Inside a gas spring, this piece sits between the rod's shoulder and the piston. It has two jobs: to stop the rod at full extension, and to hold back a floating rubber ring while letting gas past it.

Centre it on the rod's 3.9 mm spigot. The shoulder is 5.4 mm across; on the other face lies the piston's hub, 9 mm across. Riveting clamps the stack with about 3 kN. Round the hub floats the ring, 10.1 mm inside and 13 mm outside when fitted. On closing it rests on this piece, and gas from inside the ring has to get through to the rod's side.

The tube's bore is 13 mm. Six evenly spaced round dimples in it reach in to 11.4 mm diameter and form the stop, for 132 N plus a lid's momentum. The rod may turn to any angle. Quantity: 100,000 a year.

This is a flat part under shock and clamping load, so it is stamped from 1.2 mm DC01 and tumbled.

The outside is 12.4 mm. That overlaps the dimples by 0.5 mm a side and stays 0.3 mm clear of the bore. The hole is 4 mm, for the spigot.

Four notches, 2 mm wide, run in from the rim to a radius of 4.3 mm. They reach under the ring to the edge of the hub, so the gap between hub and ring stays open through the washer while the ring rests on the metal between the notches.

The rod can turn, so a notch may meet a dimple. With four notches and six dimples, no more than two can line up at once, and at least four dimples still stop the washer. Corners are rounded for the blanking punch. Riveting puts about 290 MPa on the shoulder's 10 mm², so it may dent the washer slightly.

The part in FreeCAD (millimetres):

```python
"""Notched washer. Stops the ring and lets gas past it; its rim meets the dimples when the rod is out."""

import math

import FreeCAD as App
import Part
from FreeCAD import Vector

SPIGOT_HOLE = 4
WASHER_T = 1.2
NOTCHED_D = 12.4
NOTCHES, NOTCH_W, NOTCH_ROOT = 4, 2, 4.3

Z = Vector(0, 0, 1)

washer = Part.makeCylinder(NOTCHED_D / 2, WASHER_T).cut(
    Part.makeCylinder(SPIGOT_HOLE / 2, WASHER_T)
)

# Round-bottomed notch, open past the rim
r = NOTCH_W / 2
upper = Vector(NOTCH_ROOT + r, r, 0)
lower = Vector(NOTCH_ROOT + r, -r, 0)
root = Part.Arc(upper, Vector(NOTCH_ROOT, 0, 0), lower).toShape()
sides = Part.makePolygon([lower, Vector(NOTCHED_D, -r, 0), Vector(NOTCHED_D, r, 0), upper])
notch = Part.Face(Part.Wire([root] + sides.Edges)).extrude(Z * WASHER_T)

for i in range(NOTCHES):
    washer = washer.cut(notch.rotated(Vector(0, 0, 0), Z, i * 360 / NOTCHES))
washer = washer.Solids[0]

corners = [
    e
    for e in washer.Edges
    if e.BoundBox.ZLength > WASHER_T / 2
    and math.hypot(e.CenterOfMass.x, e.CenterOfMass.y) > NOTCHED_D / 2 - 0.01
]
washer = washer.makeFillet(WASHER_T / 2, corners)
washer = washer.rotated(Vector(0, 0, 0), Z, 180 / NOTCHES)

result = washer
Part.show(result)
```
